Behind the end of a turning screw, the end plate of a linear stage has an opening that must be closed against dust by a cover pushed in by hand. The cover sits in a recess 21 mm wide, 23 mm high and 3 mm deep, with a flat lower edge, 1.6 mm lower corners and a semicircular top. A groove 0.5 mm deep runs round the recess wall, from its floor to 1.2 mm above it; its own lower corners have a 4 mm radius, so it runs out at the recess's two lower corners. The shaft turns 0.5 mm behind the floor, and the cover may stand 1 mm proud outside. It carries no load; 5,000 are needed each year.

A cover that snaps in without screws has to give, so I mould it in TPU. Its outline matches the recess. A bead round the foot, interrupted like the groove at the two lower corners, stands out 0.4 mm and fills most of the 0.5 mm groove. Below its crest the bead slopes in at 35° to ease the push; above, it falls back at 45° and holds.

The crest lies 0.8 mm from the inner face, and the mould parts there, so the bead needs no slides. The cap is hollow from behind, with 1.3 mm walls and roof, which keeps the section even and lets the rim flex.

It is 3.6 mm deep, so it stands 0.6 mm proud, with a 0.6 mm radius round the outer edge. The front has a 7 mm blind hole with a 1 mm floor, so the cover stays closed.

CAD program (CadQuery, mm):

```python
"""Red cap. x = 0 is the recess floor, and +X points outward; z = 0 lies 4.5 mm below the recess's flat lower edge."""

import cadquery as cq

DRAFT = 0.6
RED_W, RED_Z, RED_CORNER = 21, (4.5, 27.5), 1.6
RED_HOLE_D, RED_HOLE_Z, RED_PROUD = 7, 15.5, 0.6
RED_DEPTH, RED_WALL, RED_FLOOR = 3, 1.3, 1
BEAD, BEAD_CORNER, BEAD_X, BEAD_LEAD_IN = 0.4, 3.5, 0.8, 35  # the red cap's snap bead


def across(x):
    """The plane square to the screw at x; its coordinates are y and z."""
    return cq.Workplane("YZ", origin=(x, 0, 0))


def red_cap_outline(x, grow=0, corner=RED_CORNER):
    half, bottom, centre = RED_W / 2 + grow, RED_Z[0] - grow, RED_Z[1] - RED_W / 2
    radius = corner + grow
    return (
        across(x)
        .moveTo(-half, centre)
        .lineTo(-half, bottom + radius)
        .tangentArcPoint((-half + radius, bottom), relative=False)
        .lineTo(half - radius, bottom)
        .tangentArcPoint((half, bottom + radius), relative=False)
        .lineTo(half, centre)
        .threePointArc((0, centre + half), (-half, centre))
        .close()
    )


height = RED_DEPTH + RED_PROUD
cap = red_cap_outline(BEAD_X).extrude(height - BEAD_X).faces(">X").edges().fillet(RED_PROUD)
for length, slope in ((-BEAD_X, BEAD_LEAD_IN), (BEAD, 45)):
    cap = cap.union(red_cap_outline(BEAD_X, BEAD, BEAD_CORNER).extrude(length, taper=slope))

inside = (
    red_cap_outline(0, -RED_WALL, BEAD_CORNER)
    .moveTo(0, RED_HOLE_Z)
    .circle(RED_HOLE_D / 2 + RED_WALL)
    .extrude(height - RED_WALL)
)
hole = (
    across(height)
    .moveTo(0, RED_HOLE_Z)
    .circle(RED_HOLE_D / 2)
    .extrude(RED_FLOOR - height, taper=2 * DRAFT)
)

result = cap.cut(inside).cut(hole)
```
